- In a heater's column, mains electrics sit above and an oil burner below. The lower space has a door that opens without tools; this part must keep hands out of the upper one.
- Datum: the partition's face on the column side, middle plane, floor.
- Level: top at 1255 mm, where the door ends.
- Column skins: inner faces 219 mm in front of and behind the middle. At the front outer corner is a door jamb, inner face 229.7 mm from the partition. At both outer corners the skins turn round to an inner face 247 mm from the partition. The partition's own edges turn 27 mm into the column, inside the skins, with inner faces 218 mm from the middle.
- Panel above the door: its lower edge, at 1255 mm, turns in to 231 mm from the partition and ends 197.5 mm in front of and behind the middle.
- Door pivot: 240 mm from the partition, 185 mm behind the middle. The door's rear corner sweeps a 15.4 mm radius round it, up to 1252 mm.
- The burner's blower draws up to 70 m³/h down through here to cool the electrics.
- A bundle of 24 V leads passes 145 mm from the partition, 165 mm in front of the middle.
- 1,000 a year; warm, dry air.

It has to stop fingers and pass air, so the floor is slotted: 40 slots of 90 x 4.5 mm, too narrow for a finger. Together they open 160 cm². Even if all 70 m³/h came this way it would move at only 1.2 m/s.

The folded sheet alone would not keep fingers out: it leaves a hole at each outer corner, about 17 x 18 mm at the front and 19 x 21 mm at the rear, and a 12 mm finger passes both into the mains space. So a 1 mm plate of 36 x 19 mm covers each of these corners, spot-welded on top of the sheet, from 210 to 246 mm from the partition and from 199 to 218 mm from the middle. That leaves gaps of 1 mm to the skins and 1.5 mm to the panel above the door. The plates rise to 1256 mm, 1 mm above the sheet. They can't lie lower, because the jamb ends level with the sheet and slides in from the front under its plate; the tray's free end is lifted a little to let it by.

The part is a downturned tray of 1 mm galvanised steel, laser-cut and folded. It is out of sight, so it needs no better finish. The flange against the partition is 50 mm deep and takes two screws. The others are 28 mm, and one screw each at the jamb and the rear skin ties the column together.

The outer flange stops 25 mm short of the door's pivot. If it ran on to the rear, the door's corner would strike it, since that corner swings in to 225 mm from the partition. The leads get a 16 mm hole for a grommet.

CAD program (CadQuery, mm):

```python
"""Bulkhead.

The partition's face on the column side is at x = 1261, the middle plane at y = 0 (front is -y), the floor at z = 0.
"""

import cadquery as cq

WIDTH, FACE = 1510, 220  # FACE: from the middle plane to front and back
BAY_R = 1260  # the heating bay's partition
T = 1
FLANGE = 28
CLEAR, PILOT = 4.8, 3.2  # holes for 4.2 tapping screws
SEAM, DOOR_Y, DOOR_DEPTH, DOOR_GAP = 1255, 197.5, 18, 2
PIVOT = (WIDTH - DOOR_DEPTH / 2, 185)
JAMB_Y, REBATE_X = -DOOR_Y - DOOR_GAP, WIDTH - DOOR_DEPTH - 0.3  # the door jamb: where it starts, and its face toward the door
SLOT_W = 4.5
SLOT_PITCH = 11
SLOT_LONG = 90
SIDES = (-1, 1)
LOOM = (1406, -165)
PLATE_L, PLATE_W = 36, 19  # cover plates at the outer corners

left, right, y, low = BAY_R + T, REBATE_X - T, FACE - T, SEAM - FLANGE

# top sheet with the front and back flanges
channel = (
    cq.Workplane("YZ", origin=(BAY_R + FLANGE + 4, 0, 0))
    .moveTo(y, low)
    .lineTo(y, SEAM - 2 * T)
    .tangentArcPoint((-2 * T, 2 * T))
    .lineTo(2 * T - y, SEAM)
    .tangentArcPoint((-2 * T, -2 * T))
    .lineTo(-y, low)
    .lineTo(T - y, low)
    .lineTo(T - y, SEAM - 2 * T)
    .tangentArcPoint((T, T))
    .lineTo(y - 2 * T, SEAM - T)
    .tangentArcPoint((T, -T))
    .lineTo(y - T, low)
    .close()
    .extrude(right - 2 * T - (BAY_R + FLANGE + 4))
)

# flange on the partition
partition_flange = (
    cq.Workplane("XZ", origin=(0, y - 2 * T, 0))
    .moveTo(right - 2 * T, SEAM)
    .lineTo(left + 2 * T, SEAM)
    .tangentArcPoint((-2 * T, -2 * T))
    .lineTo(left, SEAM - 50)
    .lineTo(left + T, SEAM - 50)
    .lineTo(left + T, SEAM - 2 * T)
    .tangentArcPoint((T, T))
    .lineTo(right - 2 * T, SEAM - T)
    .close()
    .extrude(2 * (y - 2 * T))
)

# flange at the door
door_end = PIVOT[1] - 25  # short of the door's swing
door_flange = (
    cq.Workplane("XZ", origin=(0, door_end, 0))
    .moveTo(right, low)
    .lineTo(right, SEAM - 2 * T)
    .tangentArcPoint((-2 * T, 2 * T))
    .lineTo(left + 2 * T, SEAM)
    .lineTo(left + 2 * T, SEAM - T)
    .lineTo(right - 2 * T, SEAM - T)
    .tangentArcPoint((T, -T))
    .lineTo(right - T, low)
    .close()
    .extrude(door_end + y - 2 * T)
)

bulkhead = channel.union(partition_flange).union(door_flange)

# the blower draws cool air down past the electrics
slots = (
    cq.Workplane("XY", origin=((left + right) / 2, -15, SEAM))
    .rarray(SLOT_LONG + 12, SLOT_PITCH, 2, 20)
    .slot2D(SLOT_LONG, SLOT_W)
    .extrude(-T)
)
bulkhead = bulkhead.cut(slots)

# screw holes: partition, then jamb and back
partition_holes = (
    cq.Workplane("YZ", origin=(left, 0, 0))
    .pushPoints([(s * 150, SEAM - 38) for s in SIDES])
    .circle(CLEAR / 2)
    .extrude(T)
)
jamb_hole = (
    cq.Workplane("YZ", origin=(right, 0, 0))
    .center(JAMB_Y + 10, SEAM - 16)
    .circle(PILOT / 2)
    .extrude(-T)
)
back_hole = (
    cq.Workplane("XZ", origin=(0, y, 0))
    .center(1460, SEAM - 16)
    .circle(PILOT / 2)
    .extrude(T)
)
bulkhead = bulkhead.cut(partition_holes).cut(jamb_hole).cut(back_hole)

# loom hole
loom_hole = cq.Workplane("XY", origin=(*LOOM, SEAM)).circle(16 / 2).extrude(-T)
bulkhead = bulkhead.cut(loom_hole)

# cover plates, spot-welded on top: they keep fingers out of the outer corners, 1 mm clear of the skins
cover_plates = (
    cq.Workplane("XY", origin=(0, 0, SEAM))
    .pushPoints([(WIDTH - 3 * T - PLATE_L / 2, s * (y - T - PLATE_W / 2)) for s in SIDES])
    .rect(PLATE_L, PLATE_W)
    .extrude(T)
)
bulkhead = bulkhead.union(cover_plates)

result = bulkhead
```
